We need the outer housing for the base of a desk-top holder that pans a phone. Heights are above the desk, radii from the pan axis; angles run from the right side, seen from the front, toward the back.
- Below: a lid of radius 46.2 mm meets it at height 4, with a lip of radius 44.2 standing up inside to 4.8. A cell tray, a plate of radius 44.1 at height 5, must be clocked at the front. Its three screw posts end at height 18, on radius 37, at -30, 90 and 210 degrees (2.6 mm tapping screws, 6.4 mm past the post).
- Above: a 19 mm bearing rests at height 64, and a 13 mm gear hub passes up to it. A top cap of radius 26.7 drops in. Its three 5.4 mm bosses pass through on radius 19.3 at the same angles, and its 16.2 mm wide tongue runs down the front to height 39.

Head and phone weigh 350 g. Users lift it by the sides with finger and thumb. Indoor use; 100,000 a year; stay within 100 mm across.

At 100,000 a year this is an injection moulding in ABS, with a 2 mm skin. The bell narrows from radius 46.5 mm at the rim toward the top, so it leaves the mould straight along the pan axis.

The two finger dishes are about 5 mm deep. Their floors lean inward all the way up, so no wall overhangs and the tool needs no slide.

A 1.8 mm deck at height 64 carries the bearing. Its 16.6 mm hole clears the gear hub and leaves a 1.2 mm ledge under the bearing's outer ring. Three 5.6 mm holes pass the cap's bosses.

The tray's screws go into three bosses tied to the wall by ribs. The pilots of the two front ones stop at height 30.5, below the deepest part of the dishes. A thin rib inside the front wall clocks the tray.

The cap's tongue lies in a U-shaped notch, on a ledge 0.8 mm wide and 1.3 mm thick.

CAD program (CadQuery, mm):

```python
"""Shell."""

import math
import cadquery as cq

DRAFT = 1
FINE_DRAFT = 0.7  # unless a call gives its own: the ribs, bosses and pilots below have 0.6
WALL = 1.8
RIB = 1.1
SEAM_GAP = 0.1
PILOT = 2.05
BOSS_D = 5.4
BASE_R, RIM_Z, TOP_Z = 46.5, 4, 74
BELL = ((BASE_R, RIM_Z), (46.1, 12), (45.2, 20), (43.7, 26), (41.5, 32), (37.1, 43), (34.5, 50), (31.6, 60), (28.5, TOP_Z))
SHELL_WALL = 2
SCALLOP = ((-2.6, 18), (1.7, 23.5), (4.3, 29), (5.3, 34.5), (4.6, 40), (2.6, 46), (0.4, 53), (-1.4, 60))
SCALLOP_MIDDLE, SCALLOP_HALF = 7.5, 44
SCALLOP_BOWL, SCALLOP_WALL, SCALLOP_SKEW = 2, 3, 0.4  # how far it climbs to each end, gently and then steeply; the front end climbs further
SCALLOP_FADE = 0.5  # the share of its depth that it loses toward the back
SEAM_Z, SEAM_TILT, SEAM_ROUND = 70.8, 5.5, 0.7  # the shell's top edge falls toward the front, and its round runs on round the notch for the cap's tongue
MOUTH_R = 26.8
DECK_Z, DECK_R, DECK_HOLE, DISH_RISE = 64, 24, 16.6, 2.8
UNDER_DECK = DECK_Z - WALL
TONGUE_HALF, TONGUE_Z, TONGUE_FLARE, TONGUE_NECK_Z = 8.2, 47.4, 6, 62.4
LEDGE, LEDGE_T, NOTCH_Y = 0.8, 1.3, -22.5  # the ledge that the tongue lies on
KEY_W, KEY_R, KEY_TOP = 1.2, 43, 15  # clocks the tray
CROWN = ((39.6, 35), (36.3, 43), (33.7, 50), (30.8, 60), (28.1, 68), (26.9, 71.5))
TRAY_Z = 5
TRAY_SCREW_R = 37
TRAY_POST_Z = 18
TRAY_PILOT_Z = (30.5, 36, 30.5)  # the two front ones end under the scallops
THIRDS = (0, 120, 240)
CORNER_ANGLE = -30  # the first of the tray's screws and of the cap's bosses
POST_R = 19.3


def tan(degrees):
    return math.tan(math.radians(degrees))


def polar(radius, angle):
    return radius * math.cos(math.radians(angle)), radius * math.sin(math.radians(angle))


def corners(radius):
    """Three points on a radius, at the angles of the tray's screws and the cap's bosses."""
    return [polar(radius, CORNER_ANGLE + turn) for turn in THIRDS]


def turned(*outline):
    """A body of revolution about z, from points of radius and height."""
    return cq.Workplane("XZ").polyline(outline).close().revolve(360, (0, 0), (0, 1))


def peg(diameter, start, end, draft=FINE_DRAFT):
    """A round boss or core pin on z that narrows from start to end."""
    return turned((0, start), (diameter / 2, start), (diameter / 2 - abs(end - start) * tan(draft), end), (0, end))


def blade(length, width, start, end, draft=FINE_DRAFT):
    """A rib or a rectangular pocket on z that narrows from start to end."""
    plane = cq.Plane(origin=(0, 0, start), xDir=(1, 0, 0), normal=(0, 0, end - start))
    return cq.Workplane(plane).rect(length, width).extrude(abs(end - start), taper=draft)


def bell(rows, inset=0):
    """The body of revolution inside a curve through rows, less an inset. Its seam lies at the back."""
    points = [(r - inset, z) for r, z in rows]
    return (
        cq.Workplane("YZ")
        .spline(points)
        .lineTo(0, points[-1][1])
        .lineTo(0, points[0][1])
        .close()
        .revolve(360, (0, 0), (0, 1))
    )


def bell_radius(z):
    curve = cq.Edge.makeSpline([cq.Vector(r, height, 0) for r, height in BELL])
    low, high = 0.0, 1.0
    for _ in range(40):
        middle = (low + high) / 2
        if curve.positionAt(middle).y < z:
            low = middle
        else:
            high = middle
    return curve.positionAt(low).x


def scallop(inset):
    """What takes the finger dish out of the right side, in level sections. No wall of it overhangs, so the shell needs no slide."""
    across = [1.1 * math.sin(math.radians(angle)) for angle in range(-70, 71, 7)]  # -1 at its front end, 1 at its back
    sections = []
    for depth, z in SCALLOP:
        outside, points = bell_radius(z) - inset, []
        for t in across:
            climb = SCALLOP_BOWL * t ** 2 + SCALLOP_WALL * t ** 10 - SCALLOP_SKEW * t
            share = 1 - SCALLOP_FADE * (1 + math.tanh(3 * t - 0.75)) / 2
            points.append(polar(outside - share * (depth - climb), SCALLOP_MIDDLE + t * (SCALLOP_HALF + inset / 2)))
        sections.append(
            cq.Workplane("XY", origin=(0, 0, z - inset / 4))
            .spline(points, parameters=list(range(len(points))))
            .lineTo(1.5 * BASE_R, points[-1][1])
            .lineTo(1.5 * BASE_R, points[0][1])
            .close()
            .val()
        )
    return cq.Workplane(obj=cq.Solid.makeLoft(sections))


def skin(inset=0):
    """The bell with a finger scallop in each side."""
    dish = scallop(inset)
    return bell(BELL, inset).cut(dish).cut(dish.mirror("YZ"))


def tongue(grow=0):
    """The U of the cap's tongue, flared at its top, drawn through the front of the base."""
    half, flare, sweep = TONGUE_HALF + grow, TONGUE_FLARE - grow, 68
    neck = (half + (TONGUE_NECK_Z - TONGUE_Z) * tan(DRAFT), TONGUE_NECK_Z)
    centre = cq.Vector(*neck, 0) + cq.Vector(*polar(flare, -DRAFT), 0)
    middle = centre + cq.Vector(*polar(flare, 180 - DRAFT - sweep / 2), 0)
    bend = centre + cq.Vector(*polar(flare, 180 - DRAFT - sweep), 0)
    run = bend + cq.Vector(*polar(TONGUE_HALF, 90 - DRAFT - sweep), 0)
    return (
        cq.Workplane("XZ", origin=(0, NOTCH_Y, 0))
        .moveTo(-half, TONGUE_Z)
        .threePointArc((0, TONGUE_Z - half), (half, TONGUE_Z))
        .lineTo(*neck)
        .threePointArc((middle.x, middle.y), (bend.x, bend.y))
        .lineTo(run.x, run.y)
        .lineTo(run.x + 0.2, TOP_Z + 2)
        .lineTo(-run.x - 0.2, TOP_Z + 2)
        .lineTo(-run.x, run.y)
        .lineTo(-bend.x, bend.y)
        .threePointArc((-middle.x, middle.y), (-neck[0], neck[1]))
        .close()
        .extrude(2 * BASE_R)
    )


def above_seam():
    return (
        cq.Workplane("XY")
        .box(4 * BASE_R, 4 * BASE_R, TOP_Z, centered=(True, True, False))
        .rotate((0, 0, 0), (1, 0, 0), SEAM_TILT)
        .translate((0, 0, SEAM_Z))
    )


def make_room():
    """The hollow of the shell under its deck."""
    room = skin(SHELL_WALL).intersect(
        turned((0, 0), (BASE_R, 0), (BASE_R, UNDER_DECK + 2.2), (DECK_R + 3, UNDER_DECK + 2.2), (DECK_R + 0.8, UNDER_DECK), (0, UNDER_DECK))
    )
    room = room.newObject(room.faces(">Z").val().outerWire().Edges()).fillet(SHELL_WALL / 2)
    room = room.cut(tongue(LEDGE).cut(bell(CROWN, WALL + SEAM_GAP + LEDGE_T)))
    for turn, pilot_z in zip(THIRDS, TRAY_PILOT_Z):  # bosses for the tray, each tied to the wall
        boss = peg(BOSS_D + 0.6, TONGUE_Z + 3, TRAY_POST_Z, 0.6).translate((TRAY_SCREW_R, 0, 0))
        tie = blade(10, RIB + 0.3, max(TRAY_PILOT_Z), TRAY_POST_Z + 1, 0.6).translate((TRAY_SCREW_R + 6, 0, 0))
        pilot = peg(PILOT + 0.1, TRAY_POST_Z, pilot_z, 0.6).translate((TRAY_SCREW_R, 0, 0))
        boss, tie, pilot = [body.rotate((0, 0, 0), (0, 0, 1), CORNER_ANGLE + turn) for body in (boss, tie, pilot)]
        room = room.cut(boss).cut(tie).union(pilot)
    return room.cut(blade(KEY_W + 0.2, 4.2, KEY_TOP + 15, TRAY_Z, 0.6).translate((0, -KEY_R - 2, 0)))


def make_shell():
    shell = skin().cut(above_seam()).cut(tongue().cut(bell(CROWN, WALL + SEAM_GAP)))
    rim = max(shell.faces().vals(), key=lambda f: f.Area()).outerWire().Edges()
    shell = shell.newObject(
        [e for e in rim if e.Center().z > TONGUE_NECK_Z or (e.Center().z > CROWN[0][1] and e.Center().y < NOTCH_Y)]
    ).fillet(SEAM_ROUND)
    shell = shell.cut(make_room())
    mouth = (
        turned((0, DECK_Z), (DECK_R, DECK_Z), (MOUTH_R, DECK_Z + DISH_RISE), (MOUTH_R + 0.15, TOP_Z + 1), (0, TOP_Z + 1))
        .edges("%CIRCLE")
        .edges(cq.selectors.BoxSelector((-BASE_R, -BASE_R, DECK_Z - 1), (BASE_R, BASE_R, TOP_Z)))
        .fillet(SHELL_WALL / 2)
    )
    shell = shell.cut(mouth).cut(tongue(-LEDGE))
    holes = (
        cq.Workplane("XY", origin=(0, 0, DECK_Z))
        .circle(DECK_HOLE / 2)
        .pushPoints(corners(POST_R))
        .circle(BOSS_D / 2 + 0.1)
        .extrude(-WALL)
    )
    return shell.cut(holes)


result = make_shell()
```
